A toggle latch on a vehicle's hull pulls the hood down by a wire bail, and this part is what the bail hooks onto. Take the hood's lower edge as datum: its skin leans inward by 22° as it rises, and carries a plate 3 mm thick and 30 mm high, measured up the slope and centred on the keeper's two screws. The bail's wire is 4 mm thick, has 33 mm between its legs, and when shut runs level, 24 mm outboard and 17 mm above the datum; opening the lever lifts it about 27 mm. Two M5 screws come square through skin and plate from inside, at heights of 14 and 28 mm on the skin's outer face. The latch is rated for 2 kN, and the bail must not jump off on rough ground. It is handled in gloves, iced over, and 20 are needed a year.

The pull acts well outboard of a sloping skin, so the keeper has to be a stiff block, not a bent hook. I mill it from 20 mm aluminium 6061-T6 plate. That width fits between the bail's legs with room for ice, and the whole profile is cut from one side.

The back follows the 22° lean, so the hook stands level. The seat lies just under the shut wire and is 8 mm wide. Outside it a 7 mm lip rises 9 mm, which keeps a bouncing bail in; the lever's 27 mm lift still clears it easily.

Two M5 threads, 10.5 mm deep, enter square to the sloping back. The plate ends 3 mm above the block's foot, so the block tips about the plate's lower edge: at 2 kN the upper screw takes 2,000 × 24.1 × 22.5 / (7.5² + 22.5²) = 1.9 kN, which an M5 screw holds.

The metal under the seat is 9.8 mm deep. The profile's corners are rounded for gloves. The edges along both flat sides are broken by 0.5 mm, because left sharp from the cutter they would cut into the gloves; the seat still bears the bail over 19 mm of the block's 20.

CAD program (FreeCAD, mm):

```python
"""Latch keeper, in the latch's frame: the origin is on the hood's lower edge (the seam), at the skin's outside and midway across the block; y points up, z outboard."""

import math
import FreeCAD as App
import Part
from FreeCAD import Vector


def cos(degrees):
    return math.cos(math.radians(degrees))


def tan(degrees):
    return math.tan(math.radians(degrees))


END_FLOAT = 0.2
HOOD_LEAN = 22
LATCH_OUT = 15
LATCH_T = 20
LATCH_TAP = 10.5
KEEPER_SCREWS = (14, 28)
KEEPER_EDGE = 0.5  # the edges along both flat sides are broken, for gloves
KEEPER_PLATE = (76, 30, 3)
BAIL_AT, BAIL_WIRE = (9, 17), 4  # the bail's bend: out from the latch's back, up from the seam


def rounded(corners):
    """A face across x from corners (out, up, radius)."""
    points = [Vector(0, up, out) for out, up, radius in corners]
    ends = []
    for k, here in enumerate(points):
        radius = corners[k][2]
        back = (points[k - 1] - here).normalize()
        on = (points[(k + 1) % len(points)] - here).normalize()
        half = back.getAngle(on) / 2
        reach = radius / math.tan(half)
        middle = here + (back + on).normalize() * (radius / math.sin(half) - radius)
        ends.append((here + back * reach, middle, here + on * reach))
    edges = []
    for (start, middle, end), following in zip(ends, ends[1:] + ends[:1]):
        edges.append(Part.Arc(start, middle, end).toShape())
        edges.append(Part.LineSegment(end, following[0]).toShape())
    return Part.Face(Part.Wire(edges))


PITCH = {2.5: 0.45, 3: 0.5, 4: 0.7, 5: 0.8, 6: 1, 8: 1.25, 10: 1.5, 12: 1.75, 16: 2}  # ISO 261 coarse


def tapped(size, depth):
    """The room of a blind thread under z = 0, with the drilled hole below it."""
    core, floor = (size - PITCH[size]) / 2, -depth - 3 * PITCH[size]
    down = Vector(0, 0, -1)
    thread = Part.makeCylinder(size / 2, depth, Vector(0, 0, 0), down)
    drilled = Part.makeCylinder(core, -depth - floor, Vector(0, 0, -depth), down)
    tip = Part.makeCone(core, 0, core / tan(59), Vector(0, 0, floor), down)
    return thread.multiFuse([drilled, tip])


def on_hood(up):
    return App.Placement(Vector(0, up, -up * tan(HOOD_LEAN)), App.Rotation(Vector(1, 0, 0), -HOOD_LEAN))


def keeper_seat():
    """In a latch's frame, the middle of the keeper's plate on the hood."""
    return on_hood(sum(KEEPER_SCREWS) / 2)


KEEPER_PLATE_HOLES = [(0, way * (KEEPER_SCREWS[1] - KEEPER_SCREWS[0]) / 2 / cos(HOOD_LEAN)) for way in (-1, 1)]


def latch_piece(corners, holes):
    """Cut from plate, in a latch's frame; corners are (out, up, radius)."""
    profile = rounded(corners).translated(Vector(-LATCH_T / 2, 0, 0))
    block = profile.extrude(Vector(LATCH_T, 0, 0))
    return block.cut([tapped(5, LATCH_TAP).transformed(place.toMatrix()) for place in holes])


def keeper_holes():
    turn = App.Rotation(Vector(1, 0, 0), 180)
    return [keeper_seat() * App.Placement(Vector(x, y, KEEPER_PLATE[2]), turn) for x, y in KEEPER_PLATE_HOLES]


def make_latch_keeper():
    bail, seat = LATCH_OUT + BAIL_AT[0], BAIL_AT[1] - BAIL_WIRE / 2 - END_FLOAT  # the hood's seal presses the seat up against the bail
    low, high = [(on_hood(up).Base.z + KEEPER_PLATE[2] / cos(HOOD_LEAN), up, 1) for up in (5, 37)]
    keeper = latch_piece([low, (bail + 10, 5, 5), (bail + 10, seat + 9, 2), (bail + 3, seat + 9, 2), (bail + 3, seat, 2), (bail - 5, seat, 2), (8, 41, 6), high], keeper_holes())
    sides = [e for e in keeper.Edges if abs(abs(e.CenterOfMass.x) - LATCH_T / 2) < 1e-4]
    return keeper.makeChamfer(KEEPER_EDGE, sides)


result = make_latch_keeper()
Part.show(result)
```
